In a wafer gripper, a spring-loaded piston moves along the head's axis and two jaws close across it. This part links them.

- Datum: head axis and the jaw guide's seat, lengths outward from the wafer.
- Each jaw's slide has a cross pin of 2.5 mm diameter at 3 mm. With the jaws open, the pins are 6.5 mm either side of the axis.
- 5 mm of piston travel outward must bring each pin 3 mm inward. Travel may go on to 6 mm and 3.6 mm.
- The slides straddle the part with slots 2.7 mm wide.
- Room between the slides: 19 mm wide at the end of travel; from -5.9 to +6 mm with the jaws open.
- A plain bush, 6 mm bore, guides the part from 12 to 17.5 mm.
- Piston: face at 17.5 mm when open, with an M4 thread 7.5 mm deep.
- Spring pull: 68 N open, 45 N on a wafer.
- It slides under load at every grip, greased, in a clean room. 80 a year are needed.

Two slanted slots turn the piston's stroke into both jaw strokes at once, so the jaws always close evenly about the axis. Each slot rises 5 mm along the axis for 3 mm across it. On a wafer, 45 N of spring becomes 45 / 2 × 5 / 3 = 38 N a jaw, before friction.

The pins rub in the slots under that force, and the rod runs in its bush. I therefore mill blade and rod in one piece from 420 stainless steel, then harden and grind it.

- Slots: 2.55 mm wide for 2.5 mm pins. Their centre line is 7.4 mm long; full travel needs √(6² + 3.6²) = 7.0 mm, so the pins never reach the ends.
- Blade: 2.5 mm thick, 18 mm wide and 11.3 mm long. It fits between the slides and leaves at least 1.1 mm of steel round the slots.
- Rod: 5.96 mm, with a shoulder that seats on the piston. A neck of 3 mm diameter behind the M4 thread lets the shoulder pull up fully.

CAD program (build123d, mm):

```python
"""Wedge. A blade with two slanted slots, on a rod that ends in M4; drawn back, it closes the jaws."""

import math
from build123d import *

FIT = 0.04  # running play, taken off the shaft
EDGE = 0.5
ROD_D = 6
ROD_THREAD = 6
CAP_L = 13.5
CAP_BOSS = 4
PISTON_STROKE, JAW_STROKE = 5, 3  # until the pads of empty jaws meet
PISTON_ROOM = 6  # bore, wedge and slides have room for more, so that tolerance, play and wear never take the spring off the wafer
JAW_ROOM = PISTON_ROOM * JAW_STROKE / PISTON_STROKE
PISTON_AT = CAP_L + CAP_BOSS
WEDGE_T, WEDGE_H, WEDGE_TIP, WEDGE_ROOT, WEDGE_RUN_OUT, ROD_RELIEF = 2.5, 18, -5.6, 5.7, 6, (3, 1.5)
PIN_D = 2.5
PIN_Y = 6.5
PIN_AT = 3
UP = (Align.CENTER, Align.CENTER, Align.MIN)


def outline(*corners):
    """A closed figure of (x, y) or (x, y, corner radius)."""
    area = sum(a[0] * b[1] - b[0] * a[1] for a, b in zip(corners, corners[1:] + corners[:1]))
    with BuildSketch() as figure:
        Polygon(*[c[:2] for c in (corners if area > 0 else corners[::-1])], align=None)
        for x, y, *radius in corners:
            if radius:
                fillet(figure.vertices().sort_by_distance((x, y, 0))[0], radius[0])
    return figure.sketch


def turned(*corners):
    """The half section (radius, z) of a round piece."""
    return Plane.XZ * outline(*corners)


def wedge_slots():
    """Across the blade, and along the rod."""
    slant = math.degrees(math.atan2(PISTON_STROKE, JAW_STROKE))
    with BuildSketch() as slots:
        for side in (-1, 1):
            with Locations((side * (PIN_Y - JAW_ROOM / 2), PIN_AT - PISTON_ROOM / 2)):
                SlotCenterToCenter(math.hypot(PISTON_ROOM, JAW_ROOM) + 0.4, PIN_D + 0.05, rotation=side * slant)
    return slots.sketch


rod, (neck, groove), tip = (ROD_D - FIT) / 2, ROD_RELIEF, PISTON_AT + ROD_THREAD
with BuildPart() as wedge:
    with Locations((0, 0, WEDGE_TIP)):
        Box(WEDGE_T, WEDGE_H, WEDGE_ROOT - WEDGE_TIP, align=UP)
    extrude(Plane.YZ * wedge_slots(), WEDGE_T, both=True, mode=Mode.SUBTRACT)
    revolve(turned((0, WEDGE_ROOT), (rod, WEDGE_ROOT), (rod, PISTON_AT), (neck / 2, PISTON_AT), (neck / 2, PISTON_AT + groove),
                   (4 / 2, PISTON_AT + groove), (4 / 2, tip), (0, tip)))
    chamfer(wedge.edges().group_by(Axis.Z)[-1], EDGE)
    with GridLocations(WEDGE_T + ROD_D, 1, 2, 1):
        Box(ROD_D, ROD_D, WEDGE_RUN_OUT, align=UP, mode=Mode.SUBTRACT)  # the blade's flats run out on the rod

result = wedge.part
```
